The outlet half of a 40 mm fan housing is yours. It carries one motor and bolts the whole fan to a front plate.

Measure in mm from the joint with the inlet half, toward the outlet.
- Frame: standard 40 square, 25 long; M3 screws through it on a 32 square clamp it to the plate, 250 N each.
- Inlet half: four hollow pegs on that square, 6.7 long, 5.7 across at the joint and tapering 0.5° a side, with crush ribs out to 6.03. The assembler must be able to see that they are home.
- Motor: 6.5 knurled tube, pressed in to a collar at 8, then flared to 7.7 at 0.2.
- Impeller: tip radius 18.3, hub radius 10.3, from 7.5 to 23.3; 17,000 rpm, which must not excite the mount.
- The motor's four leads go out to the left, seen from the outlet, 30° above horizontal, at the joint.
- Airflow label: an arrow 23.5 long, 7.2 wide and 0.1 thick, sunk flush in the top; its tip is at 17.7 and its tail crosses the joint.

Air flows through at up to 58 °C. UL 94 V-0 required. Annual quantity 60,000.

PBT-GF30 V0 is stiff when warm and moulds the duct, motor mount and screw tubes in one shot. Slides shape the outside between the two 4 mm flanges.

Each peg enters a socket 5.95 mm across and 6.9 mm deep, drafted like the peg. The ribs crush by 0.04 mm a side. The socket is 0.2 mm deeper than the peg is long; in one of only 6.7 mm, a peg moulded slightly long would bottom first and hold the joint open. Windows in the screw tubes, from 4.5 to 7.5 mm, cross the pegs' ends, so a peg that is not home shows. The windows cut only the outer part of each tube; the rest runs on whole to carry the clamping load.

The motor's tube presses into a 6.45 mm bore in a boss 10 mm across, countersunk behind for the flare. Six ribs, a rim and three vanes, all 6.5 mm deep, stiffen the mount against 283 Hz. The thickest vane carries the lead groove out through the wall.

The bore widens 0.5° from 18.7 mm radius at the joint, which gives the blades about 0.5 to 0.6 mm.

The model, in CadQuery:

```python
"""Outlet case.

It is built from the joint at z = 0 toward +z, then mirrored, so the finished part has its outlet at z = -25.
y is up, and the leads leave toward +x.
"""

from math import radians, tan
import cadquery as cq

DRAFT = 0.5
FAN, FAN_CORNER, FAN_HOLES = 40, 4, 32
FAN_HOLE = 3.6
OUTLET_L = 25
FLANGE = 4
BORE_R, DUCT_R, FLAT_W = 18.7, 20.1, 13
RIB = 6
RIB_EDGE = 1
RIB_FLANGE = 2
OUTLET_RIB = 9
PANELS = [((2, 6), 9, 0.2), ((6.5, 47), 10.6, 0.1)]  # sunk in the top: span from the outlet face, width, depth; the arrow lies in the second, which runs on over the inlet half
SPIGOT_D, SPIGOT_L, SPIGOT_PLAY = 5.7, 6.7, 0.25
SOCKET_L = SPIGOT_L + 0.2  # a spigot moulded slightly long still lets the joint close
WINDOW, WINDOW_SILL = (4.5, 7.5), 16.5  # the screw tubes run on whole below the sill
HUB_R, BASE_T, BOSS_D, BOSS_L = 10.3, 2.5, 10, 8  # motor base
BASE_RIBS, BASE_RIB_T, BASE_RIM = 6, 1.6, 1.6
VANE_T, VANE_L, LEAD_VANE_T, LEAD_ANGLE, GROOVE = 2.4, 6.5, 4.6, 30, (2.4, 2)  # three vanes, one grooved for the leads
MOTOR_TUBE_D = 6.5
TUBE_GRIP = 0.05
TUBE_FLARE = 0.6
SQUARE = [(a * FAN_HOLES / 2, b * FAN_HOLES / 2) for a in (1, -1) for b in (1, -1)]


def between(x, y, z):
    """A block between two values on each axis."""
    size = [abs(b - a) for a, b in (x, y, z)]
    return cq.Workplane("XY", origin=(min(x), min(y), min(z))).box(*size, centered=False)


def taper_pin(d, z0, z1):
    """A core pin that would be d across at z = 0 and widens with z."""
    r0, r1 = (d / 2 + z * tan(radians(DRAFT)) for z in (z0, z1))
    return cq.Workplane(obj=cq.Solid.makeCone(r0, r1, z1 - z0, cq.Vector(0, 0, z0)))


def screw_hole(tip, mouth):
    """The core pin of a screw hole, which widens from its tip to the mouth."""
    return taper_pin(FAN_HOLE, 0, mouth - tip).translate((0, 0, tip))


def waist(z0, z1, slim):
    """The part between the flanges: duct, four flats and four screw tubes, the upper one on the leads' side slim or full."""
    plane = cq.Workplane("XY", origin=(0, 0, z0))
    height = z1 - z0
    x, y = SQUARE[0]
    if slim:
        corner = between((x - RIB / 2, x + RIB / 2), (y - RIB / 2, y + RIB / 2), (z0, z1))
        corner = corner.edges("|Z").chamfer(RIB_EDGE)
    else:
        corner = between((x - FAN_CORNER, x), (y, y + FAN_CORNER), (z0, z1))
        corner = corner.edges("|Z and <X and >Y").chamfer(RIB_EDGE)
    return (
        plane.circle(DUCT_R).extrude(height)
        .union(plane.rect(FAN + 1, FLAT_W).extrude(height))
        .union(plane.rect(FLAT_W, FAN + 1).extrude(height))
        .intersect(plane.rect(FAN, FAN).extrude(height))
        .union(plane.pushPoints(SQUARE[slim:]).circle(FAN_CORNER).extrude(height))
        .union(corner)
    )


def fan_case(length, rib, way):
    """way is 1 for the inlet case and -1 for the outlet case, which is built as its mirror image."""
    flange = cq.Workplane("XY").rect(FAN, FAN).extrude(FLANGE).edges("|Z").fillet(FAN_CORNER)
    far_flange = flange.translate((0, 0, length - FLANGE)).cut(
        between((FLAT_W / 2, FAN), (FLAT_W / 2, FAN), (length - FLANGE, length - RIB_FLANGE))
    )
    case = (
        flange
        .union(waist(FLANGE, rib, False))
        .union(waist(rib, length - RIB_FLANGE, True))
        .union(far_flange)
        .cut(taper_pin(2 * BORE_R, 0, length))
    )
    for (x0, x1), width, depth in PANELS:
        case = case.cut(
            between((-width / 2, width / 2), (FAN / 2 - depth, FAN), (way * (x0 - OUTLET_L), way * (x1 - OUTLET_L)))
        )

    # Ribbed motor base on three vanes
    pocket_r = HUB_R - BASE_RIM
    pocket_l = VANE_L - BASE_T
    pocket = cq.Solid.makeCone(
        pocket_r - pocket_l * tan(radians(1)), pocket_r, pocket_l, cq.Vector(0, 0, BASE_T)
    )
    base = cq.Workplane("XY").circle(HUB_R).extrude(VANE_L, taper=1).cut(cq.Workplane(obj=pocket))
    rib_l = HUB_R - BOSS_D / 2
    base = base.union(
        cq.Workplane("XY")
        .polarArray(HUB_R - BASE_RIM / 2 - rib_l / 2, LEAD_ANGLE + 180 / BASE_RIBS, 360, BASE_RIBS)
        .rect(rib_l, BASE_RIB_T)
        .extrude(VANE_L, taper=1)
    )
    vane_reach = BORE_R + 0.8 - pocket_r
    for i, width in enumerate((LEAD_VANE_T, VANE_T, VANE_T)):
        base = base.union(
            cq.Workplane("XY")
            .transformed(rotate=(0, 0, LEAD_ANGLE + 120 * i))
            .moveTo(pocket_r + vane_reach / 2, 0)
            .rect(vane_reach, width)
            .extrude(VANE_L, taper=2)
        )
    base = base.union(cq.Workplane("XY").circle(BOSS_D / 2).extrude(BOSS_L, taper=1))
    return case.union(base).cut(tube_seat()).cut(lead_groove())


def tube_seat():
    """The bore for the motor's tube, countersunk for its flare."""
    r, flare = (MOTOR_TUBE_D - TUBE_GRIP) / 2, MOTOR_TUBE_D / 2 + TUBE_FLARE
    return (
        cq.Workplane("XZ")
        .polyline([(0, 0), (flare + 0.2, 0), (r, flare + 0.2 - r), (r, BOSS_L), (0, BOSS_L)])
        .close()
        .revolve(360, (0, 0, 0), (0, 1, 0))
    )


def lead_groove():
    """The way of the leads: through the motor base, and along a vane and out through the wall."""
    y = (-GROOVE[0] / 2, GROOVE[0] / 2)
    return (
        between((BOSS_D / 2 + 1, FAN * 0.7), y, (0, GROOVE[1]))
        .union(between((BOSS_D / 2 + 1, HUB_R - BASE_RIM - 0.2), y, (0, BASE_T)))
        .rotate((0, 0, 0), (0, 0, 1), LEAD_ANGLE)
    )


def socket():
    """The room for a spigot of the inlet case."""
    return taper_pin(SPIGOT_D + SPIGOT_PLAY, -SOCKET_L, 0).mirror("XY")


def make_outlet_case():
    case = fan_case(OUTLET_L, OUTLET_RIB, -1)
    for x, y in SQUARE:
        case = case.cut(socket().translate((x, y, 0)))
        case = case.cut(screw_hole(SOCKET_L, OUTLET_L).translate((x, y, 0)))
    # Windows in the screw tubes show the spigots
    reach = FAN_CORNER + 0.2
    for x, y in SQUARE:
        side = 1 if y > 0 else -1
        case = case.cut(between((x - reach, x + reach), (side * WINDOW_SILL, y + side * reach), WINDOW))
    return case.mirror("XY")


result = make_outlet_case()
```
